- Pivot at one side of the wrist of a child's prosthetic hand, put in from the skin side.
- Datum: inner face of the forearm shell's ear; distances run outward.
- Forearm ear, 0 to 4.3: hole 5.8 diameter with a flat 1.9 from the axis on the elbow side. Inside it a seat 1.2 deep, 8.0 high and 4.8 along the arm. The pin doesn't turn here.
- Palm ear, 4.6 to 9.2: bore 6.0 with a 0.3 lead-in at both mouths, turns about 70° on the pin.
- Cap that keeps the joint together, from 9.4: hole 4.8 diameter, 2.9 thick, then a recess 8.6 across to 13.4.
- Load: the palm pulls toward the elbow with 72 N.
- The wrist is 1.6 away: nothing may stand proud, and no metal.
- 40 a year; sweat, up to 40 °C.

The bearing and the snap are kept apart. The palm's ear runs on 1.9 mm of solid 5.6 mm journal, at 72 / (1.9 × 5.6) = 7 MPa. Bending where the pin leaves the forearm ear is about 72 × 1.9 / 13 = 11 MPa, which PETG carries.

Beyond the journal the pin necks down to 4.6 mm and splits into two prongs, clear of the palm's bore. They spring up and down, across the pull, and only hold the cap. The slit is 6.6 mm long and widens toward its mouth, so the prongs taper and bend evenly. The strain is 1.5 × 1.15 × 0.35 / 5.6² = 2 % as the cap snaps on. PLA would crack there.

One flat runs the whole length. It bears in the forearm ear, stops the pin turning, and lies on the printer's bed. The 1.2 mm head sinks flush with the ear.

The model, in CadQuery:

```python
"""Wrist pin. Along -x from under its head, which is 1.2 outward from the brief's datum; -x points outward and -z toward the elbow.
The palm's ear runs on the round side of its solid journal, and its flat bears in the forearm shell's ear.
The prongs begin beyond the journal, stand clear of the palm ear's bore and spring across the palm's pull: they only keep the cap on."""

import cadquery as cq

BARB_LAND = 0.5
SNUG = 0.1  # on a face of a pin, where it doesn't turn
PLAY = 0.2
PALM_EAR = (25.2, 29.8)
CUFF_EAR = (20.6, 24.9)
WRIST_PIN_D, WRIST_PIN_FLAT = 5.6, 1.9  # its one flat, from the axis
WRIST_HEAD_W, WRIST_HEAD_H, WRIST_HEAD_T = 7.6, WRIST_PIN_FLAT + WRIST_PIN_D / 2, 1.2
WRIST_SLIT_L, WRIST_SLIT_W = 6.6, (2.3, 2.8)  # at its root and at its mouth
WRIST_BARB, WRIST_BARB_L = 0.35, 1  # a prong strains 2 % as the cap snaps on
WRIST_ROOT_R = 1  # where the prongs leave the journal
CAP_T = 4
CAP_HOLE = 4.8

end = CUFF_EAR[0] + WRIST_HEAD_T - PALM_EAR[1] - PLAY - CAP_T
root, shoulder, neck = end + WRIST_SLIT_L, end + WRIST_BARB_L, CAP_HOLE / 2 - SNUG
narrow, wide = (width / 2 for width in WRIST_SLIT_W)

foot = (root - 0.5, neck)
shank = (
    cq.Workplane("XY")
    .polyline([(0, 0), (0, WRIST_PIN_D / 2), (root, WRIST_PIN_D / 2), foot, (shoulder, neck), (shoulder, 0)])
    .close()
    .revolve(360, (0, 0, 0), (1, 0, 0))
    .edges(cq.selectors.NearestToPointSelector((foot[0], 0, 0)))
    .fillet(WRIST_ROOT_R)
)

# the cap's hole is round, so each barb has the neck's radius: its corners pass as soon as its crown does
barbs = (
    cq.Workplane("YZ", origin=(shoulder, 0, 0))
    .slot2D(CAP_HOLE + 2 * WRIST_BARB, 2 * neck)
    .workplane(offset=-BARB_LAND)
    .slot2D(CAP_HOLE + 2 * WRIST_BARB, 2 * neck)
    .workplane(offset=end - shoulder + BARB_LAND)
    .slot2D(CAP_HOLE - SNUG, 2 * neck)
    .loft(ruled=True)
)

# the slit widens toward its mouth, so that the prongs taper and bend evenly
slit = (
    cq.Workplane("XY")
    .moveTo(root - narrow, narrow)
    .lineTo(end, wide)
    .lineTo(end, -wide)
    .lineTo(root - narrow, -narrow)
    .threePointArc((root, 0), (root - narrow, narrow))
    .close()
    .extrude(WRIST_PIN_D, both=True)
)

below_flat = (
    cq.Workplane("XY")
    .box(-3 * end, 2 * WRIST_PIN_D, WRIST_PIN_D, centered=(True, True, False))
    .translate((0, 0, -WRIST_PIN_FLAT - WRIST_PIN_D))
)

head = (
    cq.Workplane("XY")
    .box(WRIST_HEAD_T, WRIST_HEAD_W, WRIST_HEAD_H, centered=(False, True, False))
    .edges("|X")
    .fillet(0.6)
    .translate((0, 0, -WRIST_PIN_FLAT))
)

result = shank.union(barbs).cut(slit).cut(below_flat).union(head)
```
